- Balances the winding knob of a fishing reel handle, so that fast winding doesn't shake the rod.
- Mass 16.5 to 18 g, fastening included, centred 44.5 mm from the shaft axis.
- Sits on the outer face of a 3.5 mm aluminium arm, over a reamed 5 mm hole. Toward the shaft the flat ends 8.2 mm from the hole's centre, where the arm starts to rise.
- May reach 15.5 mm from the hole's centre, and 3 mm behind the arm.
- Must never work loose; the owner has no reason to remove it.
- Salt water, knocks, and in plain sight: it should look like jewellery.
- 30,000 a year.

Small, heavy and bright in salt water points to 316 stainless steel, turned from bar and polished. A slug 16.5 mm across and 10.5 mm high, with its stud, is about 2.1 cm³, so 2.1 × 8.0 = 17 g.

Since it never comes off, it needs no screw. Its own stud has a straight knurl of 5.1 mm that presses into the 5 mm hole, and a hollow end that is rolled over to 6.6 mm behind the arm. That rim is only 0.7 mm high.

The seat is 14 mm across and the side flares out above it, so the foot stays 1.2 mm clear of the rising arm. The outer end has a 1 mm chamfer, a gentle crown and a shallow dimple inside a narrow flat land, which catch the light.

CAD program (CadQuery, mm):

```python
"""Counterweight. A crowned and dimpled slug; origin on its seat."""

from math import pi
import cadquery as cq

ARM_T = 3.5
EYE_HOLE = 5
KNURL_D, KNURL_L = EYE_HOLE + 0.1, 2.8  # straight knurl
TUBE_D, TUBE_BORE, TUBE_DEPTH = 4.9, 3.5, 0.5  # the hollow begins inside the arm
STAKE_D, STAKE_H, STAKE_R = 6.6, 0.7, 0.5
WEIGHT_D, WEIGHT_H, WEIGHT_CHAMFER = 16.5, 10.5, 1
CROWN_H, CROWN_R = 1, 25
LAND_D, DIMPLE_D, DIMPLE_DEPTH = 7.8, 6.8, 0.8
WEIGHT_FOOT_D, WEIGHT_FOOT_H = 14, 2
EDGE = 0.2  # the taper at the knurl's end is twice this long


def stud(staked=True):
    """A knurled shank with a hollow end: rolled over behind the arm, or before staking a straight tube of the same volume."""
    rim = (
        cq.Workplane("XY", origin=(0, 0, -ARM_T))
        .circle(STAKE_D / 2)
        .circle(TUBE_BORE / 2)
        .extrude(-STAKE_H)
        .faces("<Z")
        .edges()
        .fillet(STAKE_R)
    )
    tail = 0 if staked else rim.val().Volume() / (pi * (TUBE_D**2 - TUBE_BORE**2) / 4)
    pin = (
        cq.Workplane("XZ")
        .polyline([
            (0, 0),
            (0, TUBE_DEPTH - ARM_T),
            (TUBE_BORE / 2, TUBE_DEPTH - ARM_T),
            (TUBE_BORE / 2, -ARM_T - tail),
            (TUBE_D / 2, -ARM_T - tail),
            (TUBE_D / 2, -KNURL_L - 2 * EDGE),
            (KNURL_D / 2, -KNURL_L),
            (KNURL_D / 2, 0),
        ])
        .close()
        .revolve(360, (0, 0), (0, 1))
    )
    return pin.union(rim) if staked else pin


staked = True

r, edge = WEIGHT_D / 2, WEIGHT_H - CROWN_H
floor, brow = (0, WEIGHT_H - DIMPLE_DEPTH), (r - WEIGHT_CHAMFER, edge)
dimple_r = ((DIMPLE_D / 2) ** 2 + DIMPLE_DEPTH**2) / (2 * DIMPLE_DEPTH)
weight = (
    cq.Workplane("XZ")
    .moveTo(*floor)
    .radiusArc((DIMPLE_D / 2, WEIGHT_H), -dimple_r)
    .lineTo(LAND_D / 2, WEIGHT_H)
    .radiusArc(brow, CROWN_R)
    .lineTo(r, edge - WEIGHT_CHAMFER)
    .lineTo(r, WEIGHT_FOOT_H)
    .lineTo(WEIGHT_FOOT_D / 2, 0)
    .lineTo(0, 0)
    .close()
    .revolve(360, (0, 0), (0, 1))
    .union(stud(staked))
)

result = weight
```
